Design the spinning nozzle of an atmospheric plasma head. It must treat a band at least 45 mm wide, with its face 15 mm from the work, using one jet. A 1.3 kW arc ends inside it, and we expect about 225 °C.

It screws into a barrel of stainless 304 on the spindle: M26 × 1.5, 11 mm deep, with a flat end face 29.7 mm across. Behind the thread the barrel's bore is 20 mm. An aluminium nose, 36 mm across, surrounds the barrel and ends 0.5 mm behind that face; the nozzle must not touch it. Ahead of the face there is room for 71 mm of length.

The spindle turns at 2,778 rpm, counter-clockwise seen from the front. The nozzle wears, so it is changed from the front with a spanner while a pin holds the spindle. New machines take 300 a year.

One jet covers the band if it circles. The 4 mm outlet leaves the face 16.5 mm off the axis and slants outward by 30°. At 15 mm distance its centre runs on a circle of 2 × (16.5 + 15 × tan 30°) = 50 mm.

The part is turned from stainless 304, which bears 225 °C without a coating, and then drilled. A funnel narrows from the barrel's 20 mm bore to an 8 mm throat, where the arc ends and the outlet begins.

The body is 36 mm across like the nose, but the face flares to 43 mm. The slanted outlet reaches 18.8 mm from the axis there and would break through the side of a 36 mm body.

A blind hole of 7 × 3 mm opposite the outlet offsets much of its imbalance; balancing removes the rest. Two flats 32 mm apart take the spanner. The thread is right-handed, so each start of the spindle tightens it. But nozzle and barrel are both of stainless 304, which galls on itself, and a dry thread can seize in the heat. So the thread gets a thin coat of nickel anti-seize paste, which bears the heat, each time a nozzle is fitted.

The part in build123d (millimetres):

```python
"""Nozzle. The arc ends in its throat; the jet leaves by the slanted outlet. The blind hole opposite offsets much of the outlet's imbalance.

z = 0 is the front face, and z points back to the barrel, whose end face the nozzle meets at z = 31.
Each time a nozzle is fitted, its thread gets a thin coat of nickel anti-seize paste, since the barrel is of stainless 304 too.
"""

from math import radians, tan
from build123d import *

UP = (0, 0, 1)
STANDING = (Align.CENTER, Align.CENTER, Align.MIN)
POINT = 0.3  # the height of a drill's point, as a part of its diameter
NECK_D = 36
NOZZLE_L = 31
HEAD_D = 43
HEAD_T = 5.5
NOZZLE_FLATS = (32, 8, 19)  # across, from, to
DISH_D, DISH_DRILL, DISH_STEP, DISH_DEPTH, BALANCE_HOLE = 22.5, 10, 1, 10, (7, 3)
OUTLET_D, OUTLET_R, OUTLET_SLANT, OUTLET_TURN = 4, 16.5, 30, -40  # a band of 50 at 15 from the work
EDGE = 0.3
NOZZLE_THREAD, NOZZLE_STUB, THROAT_D, FUNNEL_D = (26, 1.5), 11, 8, 20


def at(point, way=UP):
    """A place whose z axis points along way."""
    return Location(Plane(point, z_dir=way))


def outline(points, plane=Plane.XY):
    with BuildSketch(plane) as sketch:
        with BuildLine():
            Polyline(*points, close=True)
        make_face()
    return sketch.sketch


def half_section(*points):
    """The half section of a turned piece, from (diameter, z) corners."""
    return outline([(d / 2, z) for d, z in points], Plane.XZ)


def chamfered(side, points):
    ends = [(points[0][0] - side, points[0][1]), *points, (points[-1][0] - side, points[-1][1])]
    profile = []
    for before, (d, z, *size), after in zip(ends, points, ends[2:]):
        legs = [Vector((other[0] - d) / 2, other[1] - z).normalized() * size[0] for other in (before, after)] if size else [Vector()]
        profile += [(d + 2 * leg.X, z + leg.Y) for leg in legs]
    return profile


def turned(*points):
    """An outer profile from (diameter, z) corners with z rising; a third number chamfers that corner."""
    return chamfered(1, points)


def bored(*points):
    """The same for a bore."""
    return chamfered(-1, points)


def wall_section(outside, inside):
    return half_section(*outside, *inside[::-1])


def groove(d, root, start, end):
    """The corners of a groove in the diameter d."""
    return [(d, start), (root, start), (root, end), (d, end)]


def drill(points, way, d, depth):
    """Flat-bottomed or through holes from the points, along way."""
    with Locations(*[at(p, way) for p in points]):
        Cylinder(d / 2, depth, align=STANDING, mode=Mode.SUBTRACT)


def blind_hole(points, way, d, depth):
    """Holes that end in the drill's point."""
    with BuildPart() as hole:
        revolve(half_section((0, 0), (d, 0), (d, depth), (0, depth + POINT * d)), Axis.Z)
    with Locations(*[at(p, way) for p in points]):
        add(hole.part, mode=Mode.SUBTRACT)


def mill_flats(across, start, end, turn=0, count=2):
    """Flats on a turned piece."""
    with Locations((0, 0, start)):
        with PolarLocations(across / 2, count, start_angle=turn):
            Box(across / 2, across, end - start, align=(Align.MIN, Align.CENTER, Align.MIN), mode=Mode.SUBTRACT)


NOZZLE_END, THROAT_Z = NOZZLE_L + NOZZLE_STUB, OUTLET_R / tan(radians(OUTLET_SLANT))
THROAT_FLOOR, OUTLET_AT = THROAT_Z - 1.5, Vector(OUTLET_R, 0).rotate(Axis.Z, OUTLET_TURN)
OUTLET_RUN = Vector(0, 0, THROAT_Z) - OUTLET_AT
NOZZLE_RELIEF = (23.6, NOZZLE_L, NOZZLE_L + 3)  # reliefs and grooves: diameter, from, to
NOZZLE_OUTSIDE = turned((HEAD_D, 0, 0.5), (HEAD_D, HEAD_T), (NECK_D, HEAD_T + 2), (NECK_D, NOZZLE_L, EDGE), *groove(NOZZLE_THREAD[0], *NOZZLE_RELIEF)[1:], (NOZZLE_THREAD[0], NOZZLE_END, 1))
DISH_FLOOR = DISH_DEPTH - POINT * DISH_DRILL
NOZZLE_DISH = bored((DISH_D, 0), (DISH_DRILL, DISH_FLOOR - DISH_STEP))
NOZZLE_FUNNEL = bored((THROAT_D, THROAT_Z + 3), (FUNNEL_D, NOZZLE_END))

inside = [*NOZZLE_DISH, (DISH_DRILL, DISH_FLOOR), (0, DISH_DEPTH), (0, THROAT_FLOOR - POINT * THROAT_D), (THROAT_D, THROAT_FLOOR), *NOZZLE_FUNNEL]
with BuildPart() as nozzle:
    revolve(wall_section(NOZZLE_OUTSIDE, inside), Axis.Z)
    drill([(0, 0, THROAT_Z)], -OUTLET_RUN, OUTLET_D, OUTLET_RUN.length + OUTLET_D)
    blind_hole([-OUTLET_AT], UP, *BALANCE_HOLE)
    mill_flats(*NOZZLE_FLATS)

result = nozzle.part
```
